A drone's fuel tank has a closed bay, which must be aired in flight so that no vapour gathers. Air comes in through the belly, and this part catches it. Sizes are from the centre plane and from the line through the two inlets, positive aft.

- Belly: almost flat, rising slightly outward and aft; painted carbon laminate.
- Inlets: two 12 mm holes, 23 mm either side of the centre plane.
- Outlets of the tank's bay: two 10 mm drains in the belly, 262 mm ahead of the inlets, and a 5 mm breather in the hatch above.
- Another bay's drains begin 32 mm aft and must stay open.
- Air speed 25 m/s; rain and fuel vapour.
- Little drag, no tools to fit it, nothing inside the bay.
- 60 a year.

One hood over both inlets is simpler than two small ones, and its mouth can be much larger than the holes. The mouth is 62 mm wide and at least 9.5 mm high, some 590 mm², against 226 mm² for the two inlets.

The hood starts 14 mm ahead of the inlets and keeps its full depth until 8 mm behind their middle, so neither hole is throttled. Then the floor slopes up and ends at 30 mm, just short of the drains, in a step 3 to 4 mm high. The hood stands 11 mm proud in the middle of its mouth and at most 14 mm elsewhere, as the belly rises outward and aft.

I print it in PA12. The top edge must follow a slightly curved belly, which costs nothing in a powder bed, and 60 a year would not repay a mould. The floor is about 1.5 mm thick. The side walls are 3 mm, because their edges are the glue land. The air pushes it aft with about 0.3 N, and the pressure inside, at most 380 Pa on 62 x 41 mm, pulls it off the belly with about 1 N. The glue land is some 450 mm², so a glue line of 0.2 mm holds it without screws.

The model, in FreeCAD:

```python
"""Air scoop. Under the belly, open ahead: it blows air through the tank bay and out at that bay's own drains and breather.

Drawn in its place on the aircraft: x = 0 is the centre plane, y runs aft with the inlets' line at y = 974, and z is up.
"""

import math
import FreeCAD as App
import Part
from FreeCAD import Vector

BOND = 0.1  # half the scoop's glue line
NOSE_Y = 20
TAIL_Y = 1750
NOSE_Z = 359
FUSELAGE = (
    (0, 0, NOSE_Z, NOSE_Z, NOSE_Z, 2, 2, 0),
    (40, 47, 307, 348, 394, 2, 2.1, 0),
    (200, 110, 259, 321, 446, 2, 2.5, 0),
    (500, 169, 205, 318, 521, 2.05, 2.9, 0.02),
    (890, 172, 223, 368, 532, 2.2, 3.3, 0.08),
    (1330, 120, 247, 401, 493, 2.3, 3.2, 0.1),
    (TAIL_Y - NOSE_Y, 86, 270, 405, 446, 2.8, 2.8, 0.06),
)
RIDGE = 0.03  # draft of back and belly from the centre plane
SCOOP = (68, 44, 11)
SCOOP_Y = 960
WELL_WALL = 1.5


def fair(rows):
    """A function of the root of the distance from the nose that runs smoothly (a natural cubic spline) through the rows."""
    knots = [math.sqrt(r[0]) for r in rows]
    steps = [b - a for a, b in zip(knots, knots[1:])]
    columns = list(zip(*rows))[1:]
    bends = [[0.0] * len(rows) for _ in columns]
    for v, m in zip(columns, bends):
        for _ in range(40):
            for i, (a, b) in enumerate(zip(steps, steps[1:]), 1):
                m[i] = (6 * ((v[i + 1] - v[i]) / b - (v[i] - v[i - 1]) / a) - a * m[i - 1] - b * m[i + 1]) / (2 * (a + b))

    def at(s):
        i = min(max(sum(k <= s for k in knots) - 1, 0), len(steps) - 1)
        t = (s - knots[i]) / steps[i]
        return [(1 - t) * v[i] + t * v[i + 1] - steps[i] ** 2 * t * (1 - t) * ((2 - t) * m[i] + (1 + t) * m[i + 1]) / 6 for v, m in zip(columns, bends)]

    return at


def station(rows, far):
    """The row at that distance from the nose."""
    return fair(rows)(math.sqrt(far))


def rim_point(row, angle):
    """x and z on a section: 0 is its left flank, 90 its back."""
    half, belly, mid, back, above, below, lean = row
    c, s = math.cos(math.radians(angle)), math.sin(math.radians(angle))
    high, n = (back - mid, above) if s > 0 else (mid - belly, below)
    r = (abs(c) ** n + abs(s) ** n) ** (-1 / n)
    return (half - lean * high * r * abs(s)) * r * c, mid + (high - RIDGE * half * r * abs(c)) * r * s


def spline(points):
    curve = Part.BSplineCurve()
    curve.interpolate(Points=points, Parameters=[float(i) for i in range(len(points))])
    return curve.toShape()


def hull(rows, nose, inset=0.0, count=26):
    """A body along Y from its round nose, or the room inset under it."""
    at = fair(rows)
    first, last, rings = 0.3, math.sqrt(rows[-1][0]), []
    for k in range(count):
        s = first + (last - first) * k / (count - 1)
        half, belly, mid, back, *rest = at(s)
        rates = [(b - a) / (0.04 * s) for a, b in zip(at(s - 0.01), at(s + 0.01))]
        steep = max((rates[3] - rates[1]) / 2, 0)
        shift = inset * steep / math.hypot(1, steep)
        under = [inset * math.hypot(1, r) - shift * r for r in (rates[0], -rates[1], rates[3])]
        row = (half - under[0], belly + under[1], mid + (under[1] - under[2]) / 2, back - under[2], *rest)
        points = [Vector(x, nose + s * s + shift, z) for x, z in (rim_point(row, 9 * j) for j in range(41))]
        rings.append(Part.Wire([spline(points[:21]), spline(points[20:])]))
    return Part.makeLoft(rings, True, False, False, 8)


(width, length, depth), belly = SCOOP, station(FUSELAGE, SCOOP_Y - NOSE_Y)[1]


def block(wall):
    """The scoop's outside, or the room inside its wall."""
    half = width / 2 - 2 * wall
    profile = [(0, wall - depth), (length / 2, wall - depth), (length - 2 * wall, 0), (length - 2 * wall, depth), (0, depth)]
    points = [Vector(-half, SCOOP_Y + y, belly + z) for y, z in profile]
    return Part.Face(Part.makePolygon(points + points[:1])).extrude(Vector(2 * half, 0, 0))


scoop = block(0).cut(block(WELL_WALL))
scoop = scoop.cut(hull(FUSELAGE, NOSE_Y, -2 * BOND))

result = scoop
Part.show(result)
```
